This is the outer skin of the port hull of a pool skimmer; it closes over a foam float and lives in sun and chlorinated water. Distances in mm run outboard from the boat's midplane, forward from midlength and up from the floor. The inner wall offers 3.2 mm holes, reached from inboard, at forward/up -188/173 (seat 129.5 outboard), -58/175, 54/169 and 174/152 (139.5 outboard), and in 6.9 mm nests at -70, 40 and 175 forward, 48 up (208, 215 and 219 outboard). A rubber strip 6.8 high follows the side at 33.5 up on seven 8 x 3 tabs, and a 16 mm sensor with a 20.5 mm flange looks forward from 171 outboard, 133 up, 227 forward. The socket of a lamp's lens, 7.4 mm across, drops into the bow at 195.5 outboard, 246 forward. A transom and a bow cap fill the openings at the ends, the guide rollers stand in a notch in the bow, and the lid, the stern cover and a sensor horn meet the inboard edge. The inner wall is open under the rail from -117 to 180 forward. The foremost nest's joint shares 100 N knocks from guide rollers. We need 60,000 a year.

A large curved skin at 60,000 a year is an injection moulding. ASA stands the sun, and the wall is 2.5 mm.

All the screws come from inboard, so the outside shows none. Seven bosses, 6.6 mm at their tips, run across the boat to the inner wall's seats. They lie along one direction, that of the mould's pull, and have cored pilots for 2.9 mm tapping screws. The foremost one also carries its share of the rollers' knocks.

The strip's groove is 0.9 mm deep, which leaves 1.6 mm of skin behind it. Seven slots of 8.2 x 3.2 mm take the tabs.

The sensor sits in a barrel on the hull's shoulder, with a 16.2 mm bore and a 21 mm seat for the flange. The barrel's top and bottom run straight back to the skin, so that it leaves the mould sideways with the rest. Its bore and seat face forward, across the pull, and need a slide from ahead; the lamp's upright 8 mm hole needs another from above.

A long slot opens the side under the rail.

The model, in build123d:

```python
"""Port hull shell."""

import functools
import math
from build123d import *

WALL = 2.5
DRAFT, SLIGHT, PIN_DRAFT = 1, 0.7, 0.55  # the usual draft, that on ribs and deep cores, and that on core pins
GAP = 0.3
BOSS = 6.6
PILOT = 2.3
STATION = 200
BEAM = (211, 229, 235)
SHOULDER_X, SHOULDER_Z = (187, 206.5, 220.5), (120.5, 122, 102.5)
KNEE_X, KNEE_Z = (157.5, 166, 170), (129, 132.5, 115.5)
RAIL_X, RAIL_Z = (124, 134.3, 139.7), (182, 183, 157.5)
INBOARD = 105  # the hull's body starts here, before it is trimmed to the inner wall
HULL_SIDE = [(-183, -8), (105, -8), (207, 4, 80), (232.5, 15.5, 6), (243, 64), (295, 66), (295, 200), (-150, 200), (-255, 171.5, 32)]
HULL_TAPER = 1.5
NOSE_SIDE = [(282, 40), (279.5, 97, 9), (252.5, 138, 60), (238.5, 151.5, 25), (190, 174), (190, 205), (380, 205), (380, 40)]  # what is cut away ahead
NOSE_X, NOSE_SWEEP, NOSE_BLEND = 178, 0.68, 9  # seen from above, the nose sweeps aft from here, at this slope
STERN_OPENING = [(100, 7.5), (178, 9, 30), (203, 19, 12), (201, 62, 120), (180, 110, 5), (100, 131)]
STERN_FLARE = [(100, 190), (119.3, 190), (148.8, 101), (148.8, 60), (100, 60)]
BOW_FLARE = [(100, 160), (138.3, 160), (151.5, 92.6, 10), (166, 92.3), (166, 80), (100, 80)]
ROLLER_NOTCH = [(211, 60), (300, 60), (300, 98), (250, 87), (211, 87)]
SLOT_X = (128, 158)  # the side slot flares from its throat to its mouth; its corners and crowns at both:
SLOT_THROAT = [(-142, 132.3), (20, 131.8), (180, 118.8), (180, 121.2), (158, 146), (20, 160.5), (-112, 164), (-142, 134.7)]
SLOT_MOUTH = [(-164, 130), (20, 131), (190, 116.3), (190, 120), (171, 147), (20, 164.5), (-140, 169), (-164, 133.7)]
EYE, EYE_D, EYE_Y = (171, 133), 24.5, 228  # the sensor barrel on the shoulder
LAMP = (195.5, 246)
STRIP_Y = (-188, 222)
STRIP_Z = 33.5
STRIP_H = 6.8
STRIP_TABS = (-170, -110, -45, 15, 80, 135, 205)
REAR_PIP, FRONT_PIP = -157, 138
WALL_X, STERN_X, RECESS_X = 126, 116, 146  # the inner wall's three faces: amidships, at the stern, beside the propeller
STEP_Y = -121
RECESS_Y = -112
RAIL_SCREWS, RAIL_SCREW_DROP, SPACER = (-188, -58, 54, 174), 10, 13.5
WELLS, WELL_Z, WELL_BOSS = (-70, 40, 175), 48, 16
BOW_FOOT_X = 188
BOW_OPENING = [(90, 198), (156.5, 200.5), (157.5, 208.2), (174, 218.5), (BOW_FOOT_X + GAP, 222), (BOW_FOOT_X + GAP, 225), (229, 225.8), (230, 290), (90, 290)]
SENSOR_D = 16
SENSOR_FLANGE = 20.5


def point(axis, u, v, w):
    return Vector({"x": (w, u, v), "y": (u, w, v), "z": (u, v, w)}[axis])


def fair(line, y):
    aft, middle, fore = line
    t = y / STATION
    return middle + (fore - aft) / 2 * t + ((fore + aft) / 2 - middle) * t * t


def lean(degrees):
    return math.tan(math.radians(degrees))


def rectangle(u0, u1, v0, v1, radius=0):
    return [(u0, v0, radius), (u1, v0, radius), (u1, v1, radius), (u0, v1, radius)]


def centred(centre, width, height, radius=0):
    return rectangle(centre[0] - width / 2, centre[0] + width / 2, centre[1] - height / 2, centre[1] + height / 2, radius)


def corner_ways(corners):
    """Each corner with its radius, and the directions that lead into it and out of it."""
    spots = [Vector(*c[:2]) for c in corners]
    return [(p, c[2] if len(c) > 2 else 0, (p - a).normalized(), (b - p).normalized())
            for c, a, p, b in zip(corners, spots[-1:] + spots, spots, spots[1:] + spots[:1])]


def inset(corners, by):
    """The outline moved inward; outward if by is negative."""
    ways = corner_ways(corners)
    hand = math.copysign(1, sum(a[0].cross(b[0]).Z for a, b in zip(ways, ways[1:] + ways[:1])))
    moved = []
    for p, radius, into, out in ways:
        q = p + Vector(-into.Y - out.Y, into.X + out.X) * (hand * by / (1 + into.dot(out)))
        moved.append((q.X, q.Y, radius and max(radius - by * math.copysign(1, hand * into.cross(out).Z), 0.3)))
    return moved


def outline(corners, axis, at):
    """The closed wire of lines and arcs."""
    arcs = []
    for p, radius, into, out in corner_ways(corners):
        half = math.acos(max(-1, min(1, into.dot(out)))) / 2
        run = radius * math.tan(half)
        spots = [p - into * run, p + (out - into).normalized() * (radius / math.cos(half) - radius), p + out * run] if radius else [p]
        arcs.append([point(axis, s.X, s.Y, at) for s in spots])
    edges = []
    for arc, following in zip(arcs, arcs[1:] + arcs[:1]):
        if len(arc) == 3:
            edges.append(Edge.make_three_point_arc(*arc))
        if (following[0] - arc[-1]).length > 1e-6:
            edges.append(Edge.make_line(arc[-1], following[0]))
    return Wire(edges)


def prism(corners, axis, start, end, draft=0):
    """The outline at start, extruded to end; it narrows on the way by the draft."""
    if not draft:
        return Solid.extrude(Face(outline(corners, axis, start)), point(axis, 0, 0, end - start))
    return Solid.make_loft([outline(corners, axis, start), outline(inset(corners, abs(end - start) * lean(draft)), axis, end)], ruled=True)


def rod(centre, diameter, axis, start, end, draft=0):
    """A boss, pin or hole of that diameter at start."""
    base, length = Plane(point(axis, *centre, start), z_dir=point(axis, 0, 0, end - start)), abs(end - start)
    if not draft:
        return Solid.make_cylinder(diameter / 2, length, base)
    return Solid.make_cone(diameter / 2, diameter / 2 - length * lean(draft), length, base)


def pilot(centre, axis, start, end, diameter=PILOT):
    """The cored hole for a tapping screw that enters at start."""
    return rod(centre, diameter + 0.15, axis, start, end, PIN_DRAFT)


STRIP_SIDE = rectangle(*STRIP_Y, -STRIP_H / 2, STRIP_H / 2, 2.2)


def hull_section(y):
    beam, rail_x, rail_z = fair(BEAM, y), fair(RAIL_X, y), fair(RAIL_Z, y)
    return [(INBOARD, 1.9), (beam - 34, 3.6, 50), (beam + 1.2, 15, 15), (beam - 1.8, 60, 170),
            (fair(SHOULDER_X, y), fair(SHOULDER_Z, y), 7), (fair(KNEE_X, y), fair(KNEE_Z, y), 6),
            (rail_x + 20, rail_z - 6, 5), (rail_x + 14, rail_z - 0.3, 5), (INBOARD, rail_z + 0.6)]


def nose_sweep(x):
    return (x - INBOARD) * lean(HULL_TAPER) + NOSE_SWEEP / 2 * (x - NOSE_X + math.hypot(x - NOSE_X, NOSE_BLEND))


def hull_loft(depth):
    return Solid.make_loft([outline(inset(hull_section(y), depth), "y", y) for y in (-260, -120, 20, 160, 300)])


@functools.cache
def hull_body(depth=0):
    """The hull's skin, or what lies that far inside it."""
    with BuildPart() as body:
        add(hull_loft(depth))
        add(prism(inset(HULL_SIDE, depth), "x", INBOARD - 5, 250, HULL_TAPER), mode=Mode.INTERSECT)
        add(Solid.make_loft([Pos(Y=-nose_sweep(x + depth / 3)) * outline(inset(NOSE_SIDE, -depth), "x", x) for x in range(100, 251, 15)]), mode=Mode.SUBTRACT)
    return body.part


def end_rim(body, is_end):
    """The edges along which the hull's skin meets the faces of one end."""
    edges = [e for f in body.faces() if is_end(f.bounding_box()) for e in f.edges()]
    return [e for e in edges if edges.count(e) == 1 and e.center().X > INBOARD + 1 and e.bounding_box().size.X < 100]


@functools.cache
def hull_skin():
    """The hull with its edges rounded at the raked stern and round the bow."""
    with BuildPart() as skin:
        add(hull_body())
        fillet(end_rim(skin.part, lambda box: box.max.Y < -170), 4)
        fillet(end_rim(skin.part, lambda box: box.min.Y > 200 and box.max.Z > 90), 4)
    return skin.part


def side_slot(grow=0, reach=(120, 200)):
    """The long opening under the hull's rail."""
    wires = []
    for x in reach:
        t = (x - SLOT_X[0]) / (SLOT_X[1] - SLOT_X[0])
        corners = [(a[0] + (b[0] - a[0]) * t, a[1] + (b[1] - a[1]) * t) for a, b in zip(SLOT_THROAT, SLOT_MOUTH)]
        p = [point("x", y, z, x) for y, z, _ in inset(corners, -grow)]
        wires.append(Wire([edge for k in (0, 4) for edge in (Edge.make_three_point_arc(*p[k:k + 3]), Edge.make_line(p[k + 2], p[k + 3]), Edge.make_line(p[k + 3], p[4 - k]))]))
    return Solid.make_loft(wires, ruled=True)


def plan_band(line, offset, ends, to_x, z0, z1):
    """What lies between a line of the hull, seen from above, and a plane x."""
    curve = [Vector(fair(line, y) + offset, y, z0) for y in (ends[0], sum(ends) / 2, ends[1])]
    back = [curve[2], Vector(to_x, ends[1], z0), Vector(to_x, ends[0], z0), curve[0]]
    wire = Wire([Edge.make_three_point_arc(*curve), *(Edge.make_line(a, b) for a, b in zip(back, back[1:]))])
    return Solid.extrude(Face(wire), (0, 0, z1 - z0))


def eye_barrel(depth):
    """The sensor barrel on the shoulder; its top and bottom run back to the wall, so that it leaves the mould sideways."""
    x, z, r = *EYE, EYE_D / 2
    section = inset([(150, z - r - 0.7), (x + r, z - r, r - 0.4), (x + r, z + r, r - 0.4), (150, z + r + 0.7)], depth)
    return prism(section, "y", 172, 240) & prism(rectangle(160, EYE_Y + 1 - depth, 100, 160), "x", 140, 200, HULL_TAPER)


def rail_screws():
    """Each with its place and the face of the inner wall that it bears on."""
    return [((y, fair(RAIL_Z, y) - RAIL_SCREW_DROP), STERN_X if y < STEP_Y else WALL_X) for y in RAIL_SCREWS]


def wells():
    """Each with its place and the x at which the shell's boss begins."""
    return [((y, WELL_Z), round(fair(BEAM, y)) - WELL_BOSS) for y in WELLS]


def roller_ramp(depth):
    """The dent in the side that leads into the rollers' notch; it leans with the side."""
    def plan(z, x):
        return outline([(x + 0.2 - depth, 175), (x - 3.6 - depth, 222), (262, 222), (262, 175)], "z", z)
    leaning = Solid.make_loft([plan(55, 232.4), plan(74, 228.6), plan(93, 222.6)])
    return leaning & prism(rectangle(183.5 - depth, 216, 60.2 - depth, 86.8 + depth), "x", 260, 200, SLIGHT)


@functools.cache
def make_hull_shell():
    edge = WALL_X + WALL + GAP
    with BuildPart() as room:
        add(hull_body(WALL))
        add(eye_barrel(WALL))
        add(side_slot(WALL), mode=Mode.SUBTRACT)
        add(rod(EYE, SENSOR_FLANGE + 0.5 + 2 * WALL, "y", EYE_Y - 5, 275) & prism(rectangle(EYE_Y - 3.7, 280, 100, 170), "x", 190, 150, DRAFT), mode=Mode.SUBTRACT)
        add(roller_ramp(WALL), mode=Mode.SUBTRACT)
        add([rod(at, BOSS, "x", face + SPACER, 165, -DRAFT) for at, face in rail_screws()], mode=Mode.SUBTRACT)
        add([rod(at, BOSS, "x", x, 245, -DRAFT) for at, x in wells()], mode=Mode.SUBTRACT)
    with BuildPart() as shell:
        add(hull_skin())
        add(eye_barrel(0))
        add(prism(centred((REAR_PIP, 2), 7, 4, 1.95), "x", RECESS_X + WALL + GAP, RECESS_X + 14, SLIGHT))
        add(prism(centred((FRONT_PIP, 2), 8, 4, 1), "x", WALL_X + WALL + GAP, WALL_X + 14, SLIGHT))  # flat for the gate
        add(side_slot(), mode=Mode.SUBTRACT)
        add(roller_ramp(0), mode=Mode.SUBTRACT)
        add(room.part, mode=Mode.SUBTRACT)
        # The inboard edge follows the lid, the inner wall, the stern cover and the horn
        add(plan_band(RAIL_X, 0, (-262, 262), 90, 137, 200), mode=Mode.SUBTRACT)
        add(prism([(90, -270), (118, -270), (118, -152), (edge, -150), (edge, 300), (90, 300)], "z", -5, 141), mode=Mode.SUBTRACT)
        add(prism([(90, -200), (RECESS_X + WALL + GAP, -200), (RECESS_X + WALL + GAP, RECESS_Y + 3), (90, RECESS_Y + 40)], "z", -5, 40), mode=Mode.SUBTRACT)
        add(prism(STERN_FLARE, "y", -270, -205), mode=Mode.SUBTRACT)
        add(prism(BOW_FLARE, "y", 215, 290), mode=Mode.SUBTRACT)
        # Openings for the transom, the bow cap and the rollers
        add(prism(STERN_OPENING, "y", -250, -175), mode=Mode.SUBTRACT)
        add(prism(BOW_OPENING, "z", -5, 70), mode=Mode.SUBTRACT)
        add(prism(ROLLER_NOTCH, "x", 260, 120, SLIGHT), mode=Mode.SUBTRACT)
        # Seats of the sensor, the lamp and the rub strip
        add([rod(EYE, SENSOR_FLANGE + 0.5, "y", EYE_Y - 1, 280, -0.6), rod(EYE, SENSOR_D + 0.2, "y", EYE_Y - 5, EYE_Y)], mode=Mode.SUBTRACT)
        add(rod(LAMP, 8, "z", 96, 110), mode=Mode.SUBTRACT)
        add(plan_band(BEAM, -0.9, (STRIP_Y[0] - 2, STRIP_Y[1] + 2), 250, 0, 60) & Pos(Z=STRIP_Z) * prism(inset(STRIP_SIDE, -0.1), "x", 190, 245), mode=Mode.SUBTRACT)
        add([prism(centred((y, STRIP_Z), 8.2, 3.2), "x", fair(BEAM, y) - 5, 245) for y in STRIP_TABS], mode=Mode.SUBTRACT)
        add([pilot(at, "x", face + SPACER, fair(RAIL_X, at[0]) + 18) for at, face in rail_screws()], mode=Mode.SUBTRACT)
        add([pilot(at, "x", x, x + WELL_BOSS - 3.5) for at, x in wells()], mode=Mode.SUBTRACT)
    return shell.part


piece = make_hull_shell()

with BuildPart() as mirrored:
    add(piece.mirror(Plane.YZ))

result = mirrored.part
```
